- Job: gives a lifting bracket a firm threaded seat low on a post of a welded machine frame.
- Post: 100 mm square steel tube, 5 mm wall, 8 mm corner radius. The seat is joined to one flat side before painting.
- Bracket: three M12 screws in a vertical row, 50 mm apart, on the post's centre line. The middle one is 95 mm above the post's lower end.
- The wall behind must stay undrilled.
- Load: the machine weighs up to 1,200 kg. Slings may put it all on two of the four seats, so 5.9 kN each, upward.
- Nothing may hang below the post's end.
- 60 a year.

The post's 5 mm wall is too thin for a loaded M12 thread, so the pad has to bring the depth. I make it from 15 mm S235 plate, which welds to the post and gives 1.25 diameters of thread. Each screw carries about 5.9 / 3 = 2 kN in shear.

It is 90 mm wide on a 100 mm post, so its long edges reach 3 mm over the rounded corners, where the weld fills a gap of 0.6 mm. At 190 mm tall it ends flush with the post's lower end and leaves 45 mm beyond the outer hole centres.

Laser cutting gives the outline and the three holes in one go, and tapping follows. The corners are rounded to 3 mm. The threads run right through, so the screws may enter no more than 15 mm before they meet the post.

The part in CadQuery (millimetres):

```python
"""Post pad. The origin is the middle hole's centre, 95 mm above the post's lower end; y is up, and the face on z = 0 lies against the post."""

import cadquery as cq


PAD = (90, 190, 15)
PAD_HOLES = [(0, -50), (0, 0), (0, 50)]


result = (
    cq.Workplane("XY")
    .box(*PAD, centered=(True, True, False))
    .edges("|Z")
    .fillet(3)
    .cut(cq.Workplane("XY").pushPoints(PAD_HOLES).circle(12 / 2).extrude(PAD[2]))
)
```
